The first pinion of a small servo's gear train goes on the motor's plain round shaft and drives a moulded wheel.

Heights are from the motor's front face. The shaft is 1.000 mm thick and ends at 3.0. The case's deck reaches up to 1.2. The wheel has 51 teeth of module 0.2, 20° pressure angle and profile shift −0.4. Its axis is 6.1 mm from the motor's, and its teeth lie between 1.6 and 2.6.

The motor turns at up to 20,500 rpm, reverses constantly and stalls at 1.2 N·mm. The pinion mustn't slip or creep along the shaft. It runs in grease, warmed by the motor. We build 100,000 servos a year, with one pinion each.

The centre distance fixes the count: 2 × 6.1 / 0.2 = 61 teeth in the pair, so 10 here. A shift of +0.4 balances the wheel's −0.4 and nearly removes the undercut that ten teeth would have.

At this volume I take drawn brass pinion wire, C360. The teeth come with the bar, and a lathe only faces, drills and parts off. A sizing broach then finishes the bore.

The bore alone carries the torque. At 0.985 H7 it is 0.005 to 0.015 mm tight on the shaft. I estimate that it holds over 30 N·mm, to be tested, against 1.2 at stall. The wall between bore and tooth root is 0.34 mm.

The pinion is 1.6 mm long, from 1.4 to 3.0. It ends flush with the shaft, clears the deck by 0.2 mm and overlaps the wheel on both sides, so small height errors don't shorten the contact. A 0.1 mm chamfer starts it on the shaft.

CAD program (build123d, mm):

```python
"""Motor pinion. Z = 0 is its lower face, 1.4 above the motor's front face; the chamfered end is toward the motor.

The two heights in MOTOR_PINION count from the servo's base, which lies 16.6 below the motor's front face.
"""

from math import acos, cos, pi, radians, sin, tan
from typing import NamedTuple
from build123d import *

LEAD_IN = 0.2


class Teeth(NamedTuple):
    """An involute gear: module, tooth count, profile shift, the heights of its two faces in the servo, and what is taken off each tooth."""

    module: float
    count: int
    shift: float
    low: float
    high: float
    backlash: float
    angle: float = 20

    @property
    def tip(self):
        return self.module * (self.count / 2 + self.shift + 1)

    @property
    def root(self):
        return self.module * (self.count / 2 + self.shift - 1.25)

    @property
    def width(self):
        return self.high - self.low


DRAWN = 0.02
MOTOR_PINION = Teeth(0.2, 10, 0.4, 18, 19.6, DRAWN)
MOTOR_SHAFT_D = 1
PINION_PRESS = 0.015  # in an H7 bore; it alone carries the motor's torque
PINION_BORE = MOTOR_SHAFT_D - PINION_PRESS
UP = (Align.CENTER, Align.CENTER, Align.MIN)


def level(z, way=1):
    return Plane((0, 0, z), x_dir=(1, 0, 0), z_dir=(0, 0, way))


def toothed(gear, z=0.0):
    """The outline of a gear, with one tooth on +X."""
    pitch, pressure = gear.module * gear.count / 2, radians(gear.angle)
    base = pitch * cos(pressure)
    thickness = gear.module * (pi / 2 + 2 * gear.shift * tan(pressure)) - gear.backlash
    foot = max(base, gear.root)

    def flank(radius, side, tooth=0):
        roll = acos(min(base / radius, 1))
        half = thickness / (2 * pitch) + tan(pressure) - pressure - tan(roll) + roll
        turn = 2 * pi * tooth / gear.count + side * half
        return radius * cos(turn), radius * sin(turn)

    with BuildLine() as tooth:
        for side in (-1, 1):
            ThreePointArc(*[flank(r, side) for r in (foot, 0.6 * foot + 0.4 * gear.tip, gear.tip)])
            if foot > gear.root:
                Line(flank(gear.root, side), flank(foot, side))
        RadiusArc(flank(gear.tip, -1), flank(gear.tip, 1), -gear.tip)
        RadiusArc(flank(gear.root, 1), flank(gear.root, -1, 1), -gear.root)
    with BuildSketch(level(z)) as teeth:
        make_face([edge.rotate(Axis.Z, 360 * k / gear.count) for k in range(gear.count) for edge in tooth.edges()])
    return teeth.sketch


def lead_in(diameter, z, way=1, size=LEAD_IN):
    """The chamfer at the mouth of a hole that runs from the height z upward (1) or downward (-1)."""
    with BuildPart(level(z, way)) as mouth:
        Cone(diameter / 2 + size, diameter / 2 - size - LEAD_IN / 2, 2 * size + LEAD_IN / 2, align=UP)
    return mouth.part


with BuildPart() as pinion:
    extrude(toothed(MOTOR_PINION), MOTOR_PINION.width)
    Hole(PINION_BORE / 2)
    add(lead_in(PINION_BORE, 0, size=LEAD_IN / 2), mode=Mode.SUBTRACT)

result = pinion.part
```
